A robotic mower drives its nose against this part to charge, 20,000 docks a year, outdoors. It stands out from the upright front of a tower, a 2.5 mm ASA wall whose opening is cut to suit. Measure x from that front toward the mower, y from the centre line, z from the lawn. Two brass pins, with 5 mm shanks 7.5 mm long and 10 mm heads, must sit at y = ±19, z = 141, with their heads seated at x = 54.3, and their inner ends must stay reachable for screwed lead terminals. Their heads meet sprung fingers on the mower; what these don't take of its push, an upright rib on the mower, 2 mm wide at y = 0, bears on the middle of this part's front. From x = 21 outward the mower's bumper passes below with its top at z = 121, and its nose recess leaves ±58 mm of width up to z = 159. At stall both wheels push with 2 × 4.5 N m / 0.115 m = 78 N.

The pins need a stiff carrier that reaches over the bumper, so I make a hollow box 72 mm wide with a 2 mm wall (1.6 mm where the underside slopes), open toward the tower for the leads. It is moulded in ASA, which stands the sun and welds to the tower's wall.

The underside starts at z = 124.5 for depth at the root, then rises to about 133 where the bumper arrives, which leaves about 12 mm between them. Each pin is pressed into a boss with a 4.92 mm bore.

The box goes in from inside the tower until two ears, 6 mm wide and 21 mm high, lie against the wall. The mower's push pulls the ears away from the wall, so the weld carries it: 78 N over about 240 mm² is 0.3 MPa on average. The weld is ultrasonic. Flat ears would spread the vibration over their whole faces and melt in patches, so each ear has two ridges down its face toward the wall, 19 mm long and 0.5 mm high with a 90° point, which melt first. They give 2 × 0.25 mm² × 19 mm = 9.5 mm³ an ear, enough for a film of 0.08 mm over its 120 mm². The ears could peel, so that joint is the one to test.

The part in CadQuery (millimetres):

```python
"""Charging head. x runs the brief's way, but from the docked mower's drive axle: the tower's front is at x = NOSE_X = -421. y and z are the brief's."""

import math
import cadquery as cq

HOLDER_X = -358
CONTACT_Y = 19
CONTACT_T = 0.3
CONTACT_ARM = 19
CONTACT_BEND = 20
CONTACT_R = 1.5
PIN_Z = 141
PIN_HEAD_T = 2
PIN_D = 5
TOWER_WALL = 2.5
NOSE_X = -421
HEAD_W, HEAD_TOP, HEAD_LOW, HEAD_ROOT = 36, 149.5, 133.5, 124.5
SIDES = (-1, 1)


def tan(degrees):
    return math.tan(math.radians(degrees))


def polar(r, degrees, x=0):
    return x + r * math.cos(math.radians(degrees)), r * math.sin(math.radians(degrees))


def hoop(x, half, low, top, r):
    """The edges of an upright rectangle with round corners, across the x axis."""
    arcs = []
    for k, (y, z) in enumerate(((half - r, top - r), (r - half, top - r), (r - half, low + r), (half - r, low + r))):
        points = [cq.Vector(x, y + u, z + v) for u, v in (polar(r, 90 * k + a) for a in (0, 45, 90))]
        arcs.append(cq.Edge.makeThreePointArc(*points))
    return [edge for arc, following in zip(arcs, arcs[1:] + arcs[:1]) for edge in (arc, cq.Edge.makeLine(arc.endPoint(), following.startPoint()))]


def ruled(rings):
    """A solid with straight flanks through rings of as many edges each."""
    sides = [cq.Face.makeRuledSurface(a, b) for near, far in zip(rings, rings[1:]) for a, b in zip(near, far)]
    ends = [cq.Face.makeFromWires(cq.Wire.assembleEdges(ring)) for ring in (rings[0], rings[-1])]
    return cq.Solid.makeSolid(cq.Shell.makeShell(sides + ends))


CONTACT_CREST = HOLDER_X - CONTACT_T - polar(CONTACT_ARM, CONTACT_BEND)[1] - (2 * CONTACT_R + CONTACT_T) * (1 - polar(1, CONTACT_BEND)[0])
HEAD_X = round(CONTACT_CREST + 0.3 - PIN_HEAD_T, 1)  # the pins' heads reach 0.3 past the crest of the mower's sprung fingers as drawn; free, the fingers stand 2 mm further out


def head_body(wall=0):
    rings = []
    for x, lean, low in ((NOSE_X - TOWER_WALL - 2.5 - wall, 0, HEAD_ROOT), (NOSE_X + 10, 0.2, HEAD_ROOT + 0.2), (NOSE_X + 22, 0.4, HEAD_LOW - 0.5), (HEAD_X - wall, 0.9, HEAD_LOW)):
        rings.append(hoop(x, HEAD_W - lean - wall, low + wall, HEAD_TOP - lean - wall, 3 - wall))
    return cq.Workplane(obj=ruled(rings))


inside = NOSE_X - TOWER_WALL
flange = cq.Workplane("XY", origin=(inside - 2.5, 0, HEAD_ROOT + 2)).box(
    2.5, 2 * (HEAD_W + 6), HEAD_TOP - HEAD_ROOT - 4, centered=(False, True, False)
)
head = head_body().union(flange)  # welded inside the tower

for y in (HEAD_W + 1.7, HEAD_W + 4.5):  # two ridges down each ear, which melt to make the weld: 0.5 high, with a 90° point
    for s in SIDES:
        head = head.union(
            cq.Workplane("XY", origin=(inside, s * y, HEAD_ROOT + 3))
            .polyline([(-0.5, -1), (0.5, 0), (-0.5, 1)])
            .close()
            .extrude(HEAD_TOP - HEAD_ROOT - 6)
        )

head = head.cut(head_body(2))

for s in SIDES:  # seats of the pins
    seat = cq.Solid.makeCone(
        (PIN_D + 3.2) / 2,
        (PIN_D + 3.2) / 2 + 6 * tan(1),
        6,
        cq.Vector(HEAD_X - 7, s * CONTACT_Y, PIN_Z),
        cq.Vector(1, 0, 0),
    )
    bore = cq.Workplane("YZ", origin=(HEAD_X - 8, s * CONTACT_Y, PIN_Z)).circle((PIN_D - 0.08) / 2).extrude(9)
    head = head.union(cq.Workplane(obj=seat)).cut(bore)

result = head
```
